- Job: lift a small indoor quadcopter; it turns anticlockwise seen from above and blows downward.
- Datum: the motor's top face, on the axis. A plain 1 mm shaft stands 5.9 mm above it.
- Thrust: 0.27 N in hover and 0.53 N at full demand; speed up to 54,000 rpm.
- Duct round it: inner radius 21.3 mm at height 2.7, narrowing to 20.1 mm at 2.3 mm below the datum; its rim is 3.9 mm high.
- A canopy overhangs from 13 mm off the axis, at height 6.9.
- Hirers break propellers: a technician must pull one off by hand. Its grip must let go within 3 mm of lift, but not in flight.
- 4,000 a year. The maker's moulds open straight, and its press doesn't reliably fill stiff plastics under 1 mm.

A blade that hits things must be tough as well as stiff, hence polycarbonate, injection moulded. The press then sets the blade's thickness: 1.3 mm where it leaves the hub, about 1.1 along most of the span and 1.0 at 18 mm radius. Only the swept tip thins to 0.4, and its filling has to be tried.

Four blades share the thrust. Their angle falls from 34° at 5 mm radius to 14° at 16.4 mm, as the blade's speed rises. They don't overlap from above, so the mould can open straight if the hub lets it. A hub that narrows upward all the way from its foot would catch the lower half under the blades by about 0.04 mm. So the wall under the blades widens upward by 0.7°, from 7.2 mm across at the foot, and the wall above them narrows by the same angle. Between blades, the mould's seam drops from one's leading edge to the next one's trailing edge. The tips reach 19.8 mm, which leaves 1.5 mm to the duct.

At 54,000 rpm a blade of about 0.12 g pulls with some 40 N on a root of about 6.4 mm², or 6 MPa.

The hub is cored to a 1 mm wall. Its boss starts 2.9 mm up, so its grip lets go after a 3 mm lift; the shaft's end still stands inside the core, and the propeller is tilted off it. Where the canopy begins, a blade's top is nearly 5 mm high and can rise only about 2 mm, so the propeller is first turned until the canopy lies between two blades. Four flats, 0.97 mm apart, grip the shaft and can give without splitting the boss; I estimate 30 N, to be tested.

CAD program (build123d, mm):

```python
"""Propeller CCW."""

from math import acos, pi, radians, tan
from build123d import *

DRAFT = 0.7
EDGE = 0.1
BLADES, HUB_D, HUB_H, HUB_DISH_D, HUB_DISH = 4, 7.2, 5.5, 4, 0.15
HUB_BORE, HUB_RELIEF, HUB_BOSS_D, HUB_WALL, HUB_ROOF = 0.97, 1.15, 3, 1, 1.4
HUB_BOSS_Z = 2.9
HUB_SEAM = [(-1.8, 1.4), (2.8, 1.4), (2.3, 4.7)]  # (across, height): the mould's seam climbs inside each blade and drops across the gap to the next
BLADE = [(2.2, 1.8, 4.4, -1.7, 1.4, 1.4), (5, 2.8, 4.9, -2.3, 1.5, 1.2), (8, 3.4, 5.1, -2.9, 1.6, 1.15), (11, 3.2, 4.9, -3.5, 1.8, 1.1),
         (14, 2.2, 4.3, -4.1, 2.1, 1.1), (16.4, 0.4, 3.6, -4.5, 2.4, 1.1), (18, -1.8, 3.1, -4.7, 2.6, 1), (19.2, -4, 2.75, -4.7, 2.7, 0.4)]
AEROFOIL = [(0, 0), (0.02, 0.58), (0.08, 0.94), (0.3, 1), (0.7, 0.99), (0.92, 0.93), (0.98, 0.58), (1, 0)]
CAMBER = 0.05
LEAD_IN = 0.3


def lean(height):
    return height * tan(radians(DRAFT))


def camber_point(row, hand, s):
    """The blade's middle surface at one radius; s runs from 0 at the trailing edge to 1 at the leading edge."""
    r, lead_y, lead_z, trail_y, trail_z, _ = row
    chord = lead_y - trail_y
    return Vector(r, hand * (trail_y + chord * s), trail_z + (lead_z - trail_z) * s + 4 * CAMBER * chord * s * (1 - s))


def blade_section(row, hand):
    """An aerofoil, laid off above and below the camber line; it starts and ends on its underside."""
    chord = camber_point(row, hand, 1) - camber_point(row, hand, 0)
    half = Vector(0, 0, row[-1] / 2 * chord.length / abs(chord.Y))
    round_it = [*AEROFOIL, *[(back, -share) for back, share in AEROFOIL[-2:0:-1]]]
    outline = [camber_point(row, hand, 1 - back) + half * share for back, share in round_it]
    steps = [acos(1 - 2 * back) if share >= 0 else 2 * pi - acos(1 - 2 * back) for back, share in round_it]
    return Face(Wire(Edge.make_spline([*outline[-3:], *outline[:-3]], periodic=True, parameters=[*[step - 2 * pi for step in steps[-3:]], *steps[:-2]])))


hand = 1

sections = [blade_section(row, hand) for row in BLADE]
with BuildPart() as blade:
    loft(sections)
core, seam = HUB_H - HUB_ROOF, HUB_SEAM[0][1]
with BuildPart() as skirt:  # the wall under a blade widens upward, so that the lower mould half can leave it
    with BuildSketch(Plane.YZ.offset(BLADE[0][0])):
        Polygon(*[(hand * y, z) for y, z in HUB_SEAM], align=None)
    extrude(amount=HUB_D / 2)
    Cone(HUB_D / 2, HUB_D / 2 + lean(HUB_H), HUB_H, align=(Align.CENTER, Align.CENTER, Align.MIN), mode=Mode.INTERSECT)
with BuildPart() as prop:
    with BuildSketch(Plane.XZ):
        Polygon((0, 0), (HUB_D / 2, 0), (HUB_D / 2 + lean(seam), seam), (HUB_D / 2 + lean(2 * seam - HUB_H), HUB_H), (HUB_DISH_D / 2, HUB_H), (HUB_DISH_D / 2 - HUB_DISH, HUB_H - HUB_DISH), (0, HUB_H - HUB_DISH), align=None)
    revolve(axis=Axis.Z)
    with PolarLocations(0, BLADES):
        add(skirt.part)
        add(blade.part)
    with BuildSketch(Plane.XZ):  # the hub is cored from below; its bore has a lead-in
        Polygon((0, 0), (HUB_D / 2 - HUB_WALL, 0), (HUB_D / 2 - HUB_WALL - lean(core), core), (HUB_BOSS_D / 2 + lean(core - HUB_BOSS_Z), core), (HUB_BOSS_D / 2, HUB_BOSS_Z),
                (HUB_BORE / 2 + LEAD_IN, HUB_BOSS_Z), (HUB_BORE / 2 - EDGE, HUB_BOSS_Z + 2 * LEAD_IN), (0, HUB_BOSS_Z + 2 * LEAD_IN), align=None)
    revolve(axis=Axis.Z, mode=Mode.SUBTRACT)
    with BuildSketch():  # four flats act as crush ribs: they grip the 1 mm shaft and give without splitting the boss
        Rectangle(HUB_BORE, HUB_BORE)
        Rectangle(HUB_RELIEF, HUB_RELIEF, rotation=45, mode=Mode.INTERSECT)
    extrude(amount=HUB_H, mode=Mode.SUBTRACT)

result = prop.part
```
